A robot's leg links swing on small ball bearings, and each bearing needs a pin to run on. That pin is your part; we use 120 a year.

Take the outer face of the frame as zero. The frame is 2 mm aluminium sheet, yielding at 193 MPa, with a reamed 4 mm hole. Behind it ends a cross rod, bored 4 mm for its first 2 mm and then tapped M3 to 9 mm deep. Your pin also holds rod and frame together.

Outward, the bearing (4 mm bore, 3 mm wide, inner ring 5.2 mm outside) starts between 2.4 and 2.6 mm from zero, depending on the frame. It must not be squeezed sideways. The link swings through 90°, and a hard landing puts about 120 N across the pin. The link has to come off outward for repairs, with the pin left in place.

I turn the stud from hexagon bar, so the 5.5 mm flats for the spanner come with the stock. The hexagon bears on the frame with about 13.6 mm².

A 3.98 mm spigot, 3.5 mm long, passes through the frame and 1.5 mm into the rod. It lines the two up and keeps side load off the M3 thread. Tightened with 0.4 N m, the thread pulls up to about 1,000 N. That presses the sheet with 74 MPa and puts 240 MPa, plus torsion, in the 2.3 mm relief. 6061 would be near its yield there, so I use 7075-T6.

Outside the hexagon, a 5 mm step touches only the inner ring. The journal starts at 2.3 mm and is 3.4 mm long, so the bearing floats 0.4 mm. At the frame, 120 N × 4.1 mm bends the spigot to 80 MPa. An M2.5 thread in the outer end takes the screw that keeps the link on.

The model, in FreeCAD:

```python
"""Pivot stud."""

import math
import FreeCAD as App
import Part
from FreeCAD import Vector

M2_5 = 2.5
M3 = 3
LEAD_IN, MOUTH = 0.3, 0.2  # chamfers; the smaller one on the spigot's end
FORK_PLAY = 0.4  # the bearing's side play on its journal
BEARING_W = 3
STUD_D = 3.98
STUD_STEP, STUD_STEP_D = 0.5, 5  # the step touches the inner ring only
STUD_JOURNAL = BEARING_W + FORK_PLAY  # the bearing floats on its journal, and so takes up the frame's width
STUD_RELIEF = 1.1
STUD_THREAD, STUD_DRILLED = 4.7, 5.4  # for the screw that keeps the link on


class Stud:
    """A pivot stud's sizes, from the face on which its hexagon bears."""

    def __init__(self, flats, collar, spigot, neck, thread, tail):
        self.flats = flats
        self.collar = collar  # up to the journal
        self.spigot = spigot  # down to the thread's relief
        self.neck = neck  # diameter of that relief
        self.thread = thread
        self.tail = tail

    @property
    def top(self):
        return self.collar + STUD_JOURNAL


SIDE_STUD = Stud(flats=5.5, collar=2.3, spigot=3.5, neck=2.3, thread=M3, tail=9.6)  # its spigot goes through the frame and into the rod; 0.4 N m
size = SIDE_STUD

# Its hexagon bears on a frame at z = 0
r, step, neck, tail, under = STUD_D / 2, STUD_STEP_D / 2, size.neck / 2, size.thread / 2, -size.spigot - STUD_RELIEF
points = [(0, -size.tail), (tail - LEAD_IN, -size.tail), (tail, LEAD_IN - size.tail), (tail, under), (neck, under), (neck, -size.spigot),
          (r - MOUTH, -size.spigot), (r, MOUTH - size.spigot), (r, 0), (step, 0), (step, size.collar), (r, size.collar),
          (r, size.top - LEAD_IN), (r - LEAD_IN, size.top), (0, size.top)]
profile = Part.makePolygon([Vector(x, 0, z) for x, z in points + points[:1]])
stud = Part.Face(profile).revolve(Vector(0, 0, 0), Vector(0, 0, 1), 360)

corner = size.flats / 2 / math.cos(math.radians(30))
corners = [Vector(corner * math.cos(math.radians(60 * i)), corner * math.sin(math.radians(60 * i)), 0) for i in range(6)]
hexagon = Part.Face(Part.makePolygon(corners + corners[:1])).extrude(Vector(0, 0, size.collar - STUD_STEP))
stud = stud.fuse(hexagon).removeSplitter()

top, down = Vector(0, 0, size.top), Vector(0, 0, -1)
stud = stud.cut(Part.makeCylinder(M2_5 / 2, STUD_THREAD, top, down))
stud = stud.cut(Part.makeCylinder(1.025, STUD_DRILLED, top, down))

result = stud
Part.show(result)
```
